This piece joins a 14 g camera to the servo that tilts it, on a model vehicle's camera head used outdoors; 30,000 a year. Measure from the tilt axis and the head's middle, lens level. The servo case is 11.7 mm thick, centred on the axis, from 5.85 mm below to 17.25 mm above. Its ears face the idle side from 5.7 mm toward the driven side, with M2 holes 8.2 mm below and 19.6 mm above the axis. On the idle side a fixed 4.6 mm pin runs from 16.3 to 19.0 mm out, on an arm end of 5.1 mm radius. The camera, 30 x 30 x 10 mm and narrowing 1 degree a side toward the lens, sits in front with its centre 13.8 mm above the axis. It goes in and out by hand. Its front has a flat land, nearly square at the edge, along the middle 14.6 mm of the left and right sides only. Its bottom edge has a socket from 5.7 to 13.7 mm toward the driven side. The lens takes 10 N sideways, 31.6 mm ahead of the camera's back. The tilt joint takes 0.15 N m. The servo stalls at 0.12 N m, and its flat lead leaves downward, 8.2 mm toward the idle side.

A knock of 10 N on the lens levers the camera out with about 10 × 31.6 / 29 = 11 N at one side. Two clips, 15.4 mm wide, hold it there, with slightly undercut hooks that a pull can't cam open. To let the camera in, each bends 1.3 mm over 10.2 mm, a strain of 1.5 × 1.6 × 1.3 / 10.2² = 3 %. That calls for PA6. A rib behind the 1.6 mm plate ties the clips' roots together.

Short lips locate the camera above and below; the lower one stops short of the socket.

Behind the plate, two lugs take the servo's ears through brass spacers pressed 1 mm in, with nuts in pockets. An ear with a 4.9 mm bore runs on the pin. The plate's back lies 6 mm ahead of the axis, clear of the arm's 5.1 mm end.

Windows in the plate let the mould's core form the hooks and the barbs of the lead's clip. Two side cores form the ear and the cross holes.

The part in CadQuery (millimetres):

```python
"""Cradle. Origin on the tilt axis, in the head's middle: X toward the driven side, Y up, Z the way the lens looks."""

import math
import cadquery as cq

DRAFT = 1.0
FINE_DRAFT = 0.6  # on the lugs' flanks and the pivot ear's inner face
LEAD_IN = 0.3
SEAT_PLAY, WIDE_PLAY = 0.1, 0.15  # on each side of a moulded seat; the wide one where stiff walls stand far apart
EDGE_R = 0.4
M2_CLEAR = 2.2
NUT_AF, NUT_H, SPACER_D, SPACER_L = 4.0, 1.6, 3.2, 4.0
SPACER_SUNK, SPACER_BITE = 1.0, 0.1  # each spacer's knurl is pressed this far into its lug
SERVO_L = 23.1
SERVO_W = 11.7
SERVO_MID = (SERVO_L - SERVO_W) / 2  # from the shaft to the middle of the case
EAR_Z = 18.0
EAR_HOLES = 27.8
EAR_SCREW_X = (SERVO_MID - EAR_HOLES / 2, SERVO_MID + EAR_HOLES / 2)
SPLINE_Z = 31.0
LEAD_Z = 4.1
HORN_FLOOR = 1.7
PIVOT_D = 4.6
PIVOT_PLAY = 0.3
HORN_FACE_X = 20.4
TILT_SERVO_X = HORN_FACE_X - HORN_FLOOR - SPLINE_Z  # the tilt servo's bottom
PLATE_HALF_W, PLATE_TOP, PLATE_FOOT, PLATE_R = 18.6, 30.7, 1.0, 8.0
PLATE_BACK, PLATE_T = 6.0, 1.6
PLATE_FRONT = PLATE_BACK + PLATE_T
TONGUE_HALF_W, TONGUE_Y = 13.0, -7.5
CAMERA_Y = 13.8
CLIP_Y, CLIP_W, CLIP_T, CLIP_TIP_T, CLIP_HOOK_H = 13.7, 15.4, 1.6, 1.3, 2.1
HOOK_X, HOOK_PLAY, HOOK_RAKE = 13.7, 0.1, 0.1  # a hook's tip, its height over the camera's front, and its undercut
CLIP_PINCH = 0.2  # each clip leans this far into the camera's flank, and keeps it from rattling
CLIP_SLOT_W, CLIP_SLOT_L = 2.8, 16.4
BRACE_Y, BRACE_T, BRACE_H, BRACE_RAMP = 23.0, 1.2, 3.0, 7.0  # the rib behind the plate that ties the clips' roots together
TOP_LIP_W, TOP_LIP_T, TOP_LIP_H = 14.5, 1.3, 2.3
FOOT_LIP_X, FOOT_LIP_W, FOOT_LIP_T, FOOT_LIP_H = 1.9, 7.3, 1.5, 2.8
LIP_LEAD_IN, LIP_LEAD_H = 0.8, 1.3
PIVOT_EAR_R, PIVOT_EAR_T, PIVOT_EAR_ROOT = 4.5, 1.7, 16.3
LUG_T, LUG_R, LUG_ROOT = 2.4, 2.1, 5.5
NUT_SEAT_W, NUT_STOP_T, NUT_STOP_Z = 4.0, 0.9, 1.2
SPACER_X = TILT_SERVO_X + EAR_Z - SPACER_L  # the floor of a spacer's socket
LUG_X = SPACER_X + SPACER_SUNK
FINGER_X = TILT_SERVO_X + LEAD_Z  # the cable clip is in line with the servo's lead
FINGER_GAP, FINGER_T, FINGER_FOOT, FINGER_W, FINGER_H, FINGER_BARB = 4.2, 1.1, 2.0, 3.0, 5.8, 0.7
CAMERA_W = 30.0
CAMERA_D = 10.0
CLIP_X = CAMERA_W / 2 + SEAT_PLAY  # a clip's inner face at the plate
CLIP_WAIST = CAMERA_W / 2 - math.tan(math.radians(DRAFT)) * CAMERA_D - CLIP_PINCH  # and under its hook
HOOK_Z = PLATE_FRONT + CAMERA_D + HOOK_PLAY
LIP_Y = CAMERA_W / 2 + WIDE_PLAY
FINGER_BARB_Z = PLATE_FRONT + FINGER_H - 1.4
FINGER_SLOT_L = FINGER_W + 0.5


def lean(length, angle=DRAFT):
    """How far a drafted face moves over that length."""
    return length * math.tan(math.radians(angle))


def tangent_point(centre, radius, point, side):
    """Where a line from the point touches the circle; side +1 is anticlockwise from the point."""
    dx, dy = point[0] - centre[0], point[1] - centre[1]
    angle = math.atan2(dy, dx) + side * math.acos(radius / math.hypot(dx, dy))
    return (centre[0] + radius * math.cos(angle), centre[1] + radius * math.sin(angle))


def lobe(x, centre, radius, low_root, high_root):
    """The outline, at that x, of a round-ended lug that hangs from the cradle's back, between two points of its root."""
    low, high = tangent_point(centre, radius, low_root, 1), tangent_point(centre, radius, high_root, -1)
    return (
        cq.Workplane("YZ", origin=(x, 0, 0))
        .moveTo(*low)
        .threePointArc((centre[0], centre[1] - radius), high)
        .lineTo(*high_root)
        .lineTo(*low_root)
        .close()
    )


def upright(section, y, width):
    """A blade that stands on the plate's front: its section (x, z), drafted at both ends."""
    top = max(z for _, z in section)
    slim = width / 2 - lean(top - PLATE_FRONT)
    ends = (
        cq.Workplane("YZ")
        .polyline([(y - width / 2, PLATE_FRONT), (y + width / 2, PLATE_FRONT), (y + slim, top), (y - slim, top)])
        .close()
        .extrude(PLATE_HALF_W, both=True)
    )
    return cq.Workplane("XZ", origin=(0, y, 0)).polyline(section).close().extrude(width, both=True).intersect(ends)


def camera_clip():
    """The clip at +X, as moulded. Its undercut hook reaches 0.8 on to the camera's flat land, or 0.6 once the camera's flank holds the clip out,
    so that a pull can't cam it open; its lead-in eases from 50 to 30 degrees as the clip bends."""
    top, outer = HOOK_Z + CLIP_HOOK_H, CLIP_WAIST + CLIP_TIP_T
    return upright([(CLIP_X, PLATE_FRONT), (CLIP_X + CLIP_T, PLATE_FRONT), (outer, top), (outer - 0.7, top),
                    (HOOK_X + 0.6, HOOK_Z + 1.3), (HOOK_X, HOOK_Z + 0.2), (HOOK_X, HOOK_Z), (CLIP_WAIST, HOOK_Z + HOOK_RAKE)], CLIP_Y, CLIP_W)


def lip(x, side, width, thickness, height):
    """A lip above (side +1) or below the camera, with a lead-in that guides it to its seat."""
    inner, top = CAMERA_Y + side * LIP_Y, PLATE_FRONT + height
    outer = inner + side * thickness
    return (
        cq.Workplane("YZ", origin=(x, 0, 0))
        .polyline([(inner, PLATE_FRONT), (outer, PLATE_FRONT), (outer, top), (inner + side * LIP_LEAD_IN, top), (inner, top - LIP_LEAD_H)])
        .close()
        .extrude(width / 2, both=True)
        .edges(cq.selectors.NearestToPointSelector((x, outer, top)))
        .fillet(EDGE_R)
    )


def cable_finger():
    """The cable clip's finger toward +X."""
    inner, top = FINGER_X + FINGER_GAP / 2, PLATE_FRONT + FINGER_H
    under = inner - lean(FINGER_BARB_Z - PLATE_FRONT)
    return upright([(inner, PLATE_FRONT), (inner + FINGER_FOOT, PLATE_FRONT), (inner + FINGER_T - 0.3, top), (inner, top),
                    (inner - FINGER_BARB, FINGER_BARB_Z + 0.6), (inner - FINGER_BARB, FINGER_BARB_Z), (under, FINGER_BARB_Z)],
                   TONGUE_Y + FINGER_W / 2, FINGER_W)


def nut_seat(y):
    """A pocket behind a lug: its vee takes two flats of the nut, and its end wall keeps the nut under the screw."""
    back = LUG_X - LUG_T - NUT_H - SEAT_PLAY
    length = NUT_H + NUT_STOP_T + 2 * LEAD_IN
    nut = (
        cq.Workplane(cq.Plane(origin=(back, y, 0), xDir=(0, 0, 1), normal=(1, 0, 0)))
        .polygon(6, NUT_AF / math.cos(math.radians(30)))
        .extrude(2 * NUT_H)
    )
    below_stop = (
        cq.Workplane("XY")
        .box(2 * NUT_STOP_T, NUT_SEAT_W, PLATE_BACK, centered=(False, True, False))
        .translate((back - 2 * NUT_STOP_T, y, NUT_STOP_Z - PLATE_BACK))
    )
    return (
        cq.Workplane("XY", origin=(back - NUT_STOP_T - lean(PLATE_BACK) + length / 2, y, PLATE_BACK))
        .rect(length, NUT_SEAT_W)
        .extrude(-PLATE_BACK, taper=DRAFT)
        .cut(nut)
        .cut(below_stop)
    )


def servo_lugs():
    """The two lugs behind the plate, which the servo's ears are screwed to; its case lies between their roots with 0.15 of play."""
    low, high = EAR_SCREW_X
    root, depth = LUG_R + lean(PLATE_BACK), PLATE_BACK + LUG_R + 1
    middle = LUG_X - LUG_T / 2
    lobes = [lobe(middle, (low, 0), LUG_R, (low - root, PLATE_BACK), (low + root, PLATE_BACK)).moveTo(low, 0),
             lobe(middle, (high, 0), LUG_R, (high - root, PLATE_BACK), (high + LUG_ROOT, PLATE_BACK)).moveTo(high, 0)]
    wide, slim = lean(PLATE_BACK, FINE_DRAFT), lean(depth - PLATE_BACK, FINE_DRAFT)
    lower, upper = [outline.circle(M2_CLEAR / 2).extrude(LUG_T, both=True) for outline in lobes]
    flanks = (
        cq.Workplane("XZ")
        .polyline([(LUG_X - LUG_T + slim, PLATE_BACK - depth), (LUG_X - slim, PLATE_BACK - depth),
                   (LUG_X + wide, PLATE_BACK), (LUG_X - LUG_T - wide, PLATE_BACK)])
        .close()
        .extrude(PLATE_TOP, both=True)
    )

    # sockets for the spacers
    sockets = (
        cq.Workplane("YZ", origin=(SPACER_X, 0, 0))
        .pushPoints([(low, 0), (high, 0)])
        .circle((SPACER_D - SPACER_BITE) / 2)
        .extrude(LUG_T)
    )

    # the lower lug stands past the tongue's edge, and is tied to it by a wedge
    wedge = (
        cq.Workplane("YZ", origin=(middle, 0, 0))
        .polyline([(low - root, PLATE_BACK), (TONGUE_Y, PLATE_BACK), (TONGUE_Y, PLATE_FRONT), (low - root, PLATE_BACK + 0.5)])
        .close()
        .extrude(LUG_T / 2 + wide, both=True)
    )

    lugs = lower.union(upper).intersect(flanks).cut(sockets).union(wedge)
    for y in EAR_SCREW_X:
        lugs = lugs.union(nut_seat(y))
    return lugs


def pivot_ear_inside(z):
    """The x of the pivot ear's drafted inner face."""
    return -PLATE_HALF_W + PIVOT_EAR_T + lean(z, FINE_DRAFT)


def pivot_ear():
    low = -PIVOT_EAR_R - 1
    bore_r = (PIVOT_D + PIVOT_PLAY) / 2
    inside = (
        cq.Workplane("XZ")
        .polyline([(pivot_ear_inside(low), low), (0, low), (0, PLATE_BACK), (pivot_ear_inside(PLATE_BACK), PLATE_BACK)])
        .close()
        .extrude(PLATE_TOP, both=True)
    )
    lead_in = cq.Solid.makeCone(bore_r, bore_r + 2 * LEAD_IN, 2 * LEAD_IN,
                                cq.Vector(pivot_ear_inside(0) - LEAD_IN, 0, 0), cq.Vector(1, 0, 0))  # lead-in for the pin
    return (
        lobe(-PLATE_HALF_W, (0, 0), PIVOT_EAR_R, (PLATE_FOOT, PLATE_BACK), (PIVOT_EAR_ROOT, PLATE_BACK))
        .moveTo(0, 0)
        .circle(bore_r)
        .extrude(2 * PIVOT_EAR_T)
        .cut(inside)
        .cut(cq.Workplane(obj=lead_in))
    )


def brace():
    """A rib across the plate's back, just above the clips' windows."""
    end, crest = PLATE_HALF_W - 1, PLATE_BACK - BRACE_H
    ramps = (
        cq.Workplane("XZ")
        .polyline([(-end, PLATE_BACK), (BRACE_RAMP - end, crest), (end - BRACE_RAMP, crest), (end, PLATE_BACK)])
        .close()
        .extrude(PLATE_TOP, both=True)
    )
    return (
        cq.Workplane("XY", origin=(0, BRACE_Y, PLATE_BACK))
        .rect(2 * PLATE_HALF_W, BRACE_T)
        .extrude(-BRACE_H, taper=DRAFT)
        .intersect(ramps)
    )


clip, finger, behind = camera_clip(), cable_finger(), [servo_lugs(), pivot_ear(), brace()]
lips = [lip(0, 1, TOP_LIP_W, TOP_LIP_T, TOP_LIP_H), lip(FOOT_LIP_X, -1, FOOT_LIP_W, FOOT_LIP_T, FOOT_LIP_H)]
right = [(TONGUE_HALF_W, TONGUE_Y), (TONGUE_HALF_W, PLATE_FOOT), (PLATE_HALF_W, PLATE_FOOT), (PLATE_HALF_W, PLATE_TOP)]
cradle = (
    cq.Workplane("XY", origin=(0, 0, PLATE_BACK))
    .polyline([*right, *[(-x, y) for x, y in reversed(right)]])
    .close()
    .extrude(PLATE_T)
    .edges("|Z and >Y")
    .fillet(PLATE_R)
    .edges(cq.selectors.NearestToPointSelector((*right[0], PLATE_BACK + PLATE_T / 2)))
    .fillet(1)
    .edges(cq.selectors.NearestToPointSelector((*right[2], PLATE_BACK + PLATE_T / 2)))
    .fillet(1)
    .faces(">Z")
    .edges()
    .filter(lambda e: e.Center().y > PLATE_FOOT + 0.1)
    .fillet(EDGE_R)
)

# windows through which the mould forms the hooks and barbs
clip_windows = (
    cq.Workplane("XY", origin=(0, CLIP_Y, PLATE_BACK))
    .rarray(2 * CLIP_X - CLIP_SLOT_W, 1, 2, 1)
    .rect(CLIP_SLOT_W, CLIP_SLOT_L)
    .extrude(PLATE_T)
)
finger_window = (
    cq.Workplane("XY", origin=(FINGER_X, TONGUE_Y, PLATE_BACK))
    .rect(FINGER_GAP, 2 * FINGER_SLOT_L)
    .extrude(PLATE_T)
)
cradle = cradle.cut(clip_windows).cut(finger_window)

# lips and clips for the 30 x 30 x 10 camera, cable clip, lugs, ear and rib
for part in [*lips, clip, finger, *behind, clip.mirror("YZ"), finger.mirror("YZ", (FINGER_X, 0, 0))]:
    cradle = cradle.union(part)

result = cradle
```
